- Purpose: joins a small gear motor to the bracket of a worm drive that lifts a camera, and closes the worm's bearing bore.
- Axes: z = 0 is the bracket's rear face and the motor side is +z; x and y start at the worm's axis, y up.
- Bracket: 19 mm bore, whose last bearing ends at z = -1 and must be held by its outer ring (inside diameter 13.4 mm). M3 threads at x = ±15, y = 3.5.
- Worm: ends at z = -1, with a slot 6 mm deep for the motor's tongue.
- Motor: 22 mm across, pilot 10 x 2 mm, three M2 threads on a 17 mm circle, one at the top. Its shaft stands 11.5 mm out of its face.
- Room: x within ±21; a deck at y = -3, open between x = ±11.5; another motor below y = -11.5.
- Loads: 960 N of worm thrust, 0.9 N m from the motor.
- Dry, inside a sealed hull; 200 a year.

The shaft fixes the thickness. With a 5 mm plate the tongue enters the worm by 11.5 - 5 - 1 = 5.5 mm and stays 0.5 mm off the slot's floor. A 4 mm plate would let it bottom and push on the motor.

A ring-shaped spigot, 18.95 mm outside and 16 mm inside, stands 1 mm into the bracket's bore. It centres the plate and presses only on the bearing's outer ring. The motor takes no thrust. As the plate pries on its top edge, each M3 screw takes 960 x 11.5 / 8 / 2 = 690 N.

The motor centres in a 10 mm hole. Its M2 screws are countersunk from the bracket side, and the spigot is notched round them so their heads go in.

The outline is a 40 mm wide bar that stays 0.5 mm above the deck, joined to a 22.4 mm disc that dips into the deck's opening. The 2 mm fillets between bar and disc clear the opening's edges by 0.25 mm. Fillets of 3.2 mm would reach x = ±11.51 at y = -3 and touch the edges at ±11.5, which could hold the bracket off the deck. Milled 6061 is stiff enough and quick to cut in small batches.

The part in CadQuery (millimetres):

```python
"""Lift motor plate. z runs along the worm, from the bracket to the motor. The spigot centres the motor and takes the worm's thrust."""

import math
import cadquery as cq

CLEARANCE = {2: 2.4, 2.5: 2.9, 3: 3.4, 4: 4.5, 6: 6.6}
SUNK_HEAD = 2.24
DECK_TOP = 24.5
BEARING_W = 5
WORM_BEARING = (10, 19, BEARING_W)
UPPER_PIVOT = (27, 47.5)
WORM_MODULE = 1.25
WORM_TEETH = 20
WORM_D = 15
WORM_CENTRES = (WORM_D + WORM_TEETH * WORM_MODULE) / 2
WORM_Z = UPPER_PIVOT[1] - WORM_CENTRES
WORM_HOLE = 16
LIFT_SPIGOT = 1
LIFT_MOTOR_D = 22
LIFT_PCD = 17
LIFT_PILOT = 10
LIFT_PLATE_T = 5
BRACKET_HALF = 20
BRACKET_TOP = 11.5
LIFT_PLATE_SCREWS = [(s * 15, 3.5) for s in (-1, 1)]


def polar(r, degrees):
    return r * math.cos(math.radians(degrees)), r * math.sin(math.radians(degrees))


LIFT_MOTOR_SCREWS = [polar(LIFT_PCD / 2, 90 + 120 * k) for k in range(3)]
BRACKET_FOOT = DECK_TOP - WORM_Z
PLATE_FOOT = BRACKET_FOOT + 0.5

plate = (
    cq.Workplane("XY")
    .center(0, (PLATE_FOOT + BRACKET_TOP) / 2)
    .rect(2 * BRACKET_HALF, BRACKET_TOP - PLATE_FOOT)
    .extrude(LIFT_PLATE_T)
    .edges("|Z")
    .fillet(2)
    .union(cq.Workplane("XY").circle((LIFT_MOTOR_D + 0.4) / 2).extrude(LIFT_PLATE_T))
)
plate = plate.edges("|Z").filter(lambda e: abs(e.Center().x) < 11).fillet(2)  # clears the edges of the deck's opening

spigot = (
    cq.Workplane("XY")
    .circle((WORM_BEARING[1] - 0.05) / 2)
    .circle(WORM_HOLE / 2)
    .extrude(-LIFT_SPIGOT)
)
screw_heads = cq.Workplane("XY").pushPoints(LIFT_MOTOR_SCREWS).circle(5 / 2).extrude(-LIFT_SPIGOT)
plate = plate.union(spigot).cut(screw_heads)

# The holes start at the underside; x is mirrored there, but the hole patterns are symmetrical.
underside = cq.Workplane(cq.Plane(origin=(0, 0, 0), xDir=(-1, 0, 0), normal=(0, 0, -1)))
plate = plate.copyWorkplane(underside).pushPoints([(0, 0)]).hole(LIFT_PILOT, LIFT_PLATE_T)
plate = (
    plate.copyWorkplane(underside)
    .pushPoints(LIFT_MOTOR_SCREWS)
    .cskHole(CLEARANCE[2], SUNK_HEAD * 2, 90, LIFT_PLATE_T)
)
plate = plate.copyWorkplane(underside).pushPoints(LIFT_PLATE_SCREWS).hole(CLEARANCE[3], LIFT_PLATE_T)

result = plate
```
